Vacuum has to pass through a 3 mm plate to a suction cup on a bottle gripper, and the same piece holds the cup against a pull of 11 N; the gripper has three, so 18,000 a year. Measured from the plate's bottle side, whose hole is 8.2 mm, the cup's M5 fitting (4.5 mm of thread) must seat 9 mm toward the bottle, and an M5 air elbow (4 mm of thread) 24 mm behind, while a nest leaves a room 22 mm wide round the cup. The hose behind it has a 4 mm outside, and the air may be damp.

This is a hollow bolt with a port at each end. Free-cutting brass C360 is turned complete from bar; nickel plating keeps damp air from staining it.

A collar of 11 mm diameter and 9 mm length bears on the plate's bottle side and sets the cup's height. Behind it runs an M8 x 1 thread for a thin nut. The fine pitch matters: it leaves about 0.9 mm of brass round the M5 port inside, where a coarse M8 would leave less.

Both M5 ports are 6 mm deep, more than the fittings need. Between them the bore is 4.2 mm, which is the tap drill's size, so one drill makes it all, and it is wider than the bore of a 4 mm hose.

The thread ends in a relief of 6.6 mm diameter and 2 mm width at the collar, so the collar seats flat. The port on the cup's side stops 3 mm short of it, and so the relief keeps a 1.2 mm wall.

On a round collar no spanner could hold the stem while the nut and the fittings are tightened. So the collar has two flats, 9 mm across and 6 mm long from the cup's end, which a driven cutter mills on the same lathe. They leave 2 mm of brass beside the M5 port, and 3 mm of full collar at the plate. The nest's room is too narrow for a spanner, so the nest has to go on after the nut and both fittings are tight.

The model, in build123d:

```python
"""Stem. z = 0 lies 8 mm behind the plate's bottle side, and the cup's end points to -z."""

import functools
from build123d import *

EDGE = 0.4
CARRIER_THICK = 5
SHEET = 3
CUP_PLATE = -CARRIER_THICK - SHEET
STEM_D, STEM_COLLAR, STEM_FROM, STEM_TO, STEM_BORE = 8, 11, -17, 16, 4.2
STEM_THREAD, STEM_RELIEF = 6, (3.3, 2)  # M5 at both ends; radius and width of the thread's relief
STEM_FLATS = (9, 6)  # for a spanner on the collar: size across them, and length from the cup's end


def half_section(points):
    """Half section through (radius, z) points, to be revolved about z."""
    return Face(Wire.make_polygon([(r, 0, z) for r, z in points]))


def band_of(inner, outer, low, high):
    return half_section([(inner, low), (outer, low), (outer, high), (inner, high)])


def stem_outline():
    """From the cup's seat over the collar, which bears on the cup plate, and the M8 x 1 thread to the elbow's seat."""
    collar, thread, seat = STEM_COLLAR / 2, STEM_D / 2, CUP_PLATE
    return [(collar - EDGE, STEM_FROM), (collar, STEM_FROM + EDGE), (collar, seat), (thread, seat), (thread, STEM_TO - 0.6), (thread - 0.6, STEM_TO)]


@functools.cache
def make_stem():
    bore, port, deep = STEM_BORE / 2, 5 / 2, STEM_THREAD
    inside = [(port, STEM_TO), (port, STEM_TO - deep), (bore, STEM_TO - deep), (bore, STEM_FROM + deep), (port, STEM_FROM + deep), (port, STEM_FROM)]
    with BuildPart() as stem:
        revolve(half_section([*stem_outline(), *inside]), Axis.Z)
        revolve(band_of(STEM_RELIEF[0], STEM_D / 2, CUP_PLATE, CUP_PLATE + STEM_RELIEF[1]), Axis.Z, mode=Mode.SUBTRACT)
        with Locations((0, 0, STEM_FROM)):
            with PolarLocations(STEM_FLATS[0] / 2, 2):  # the spanner's flats
                Box(STEM_COLLAR, 2 * STEM_COLLAR, STEM_FLATS[1], align=(Align.MIN, Align.CENTER, Align.MIN), mode=Mode.SUBTRACT)
    return stem.part


result = make_stem()
```
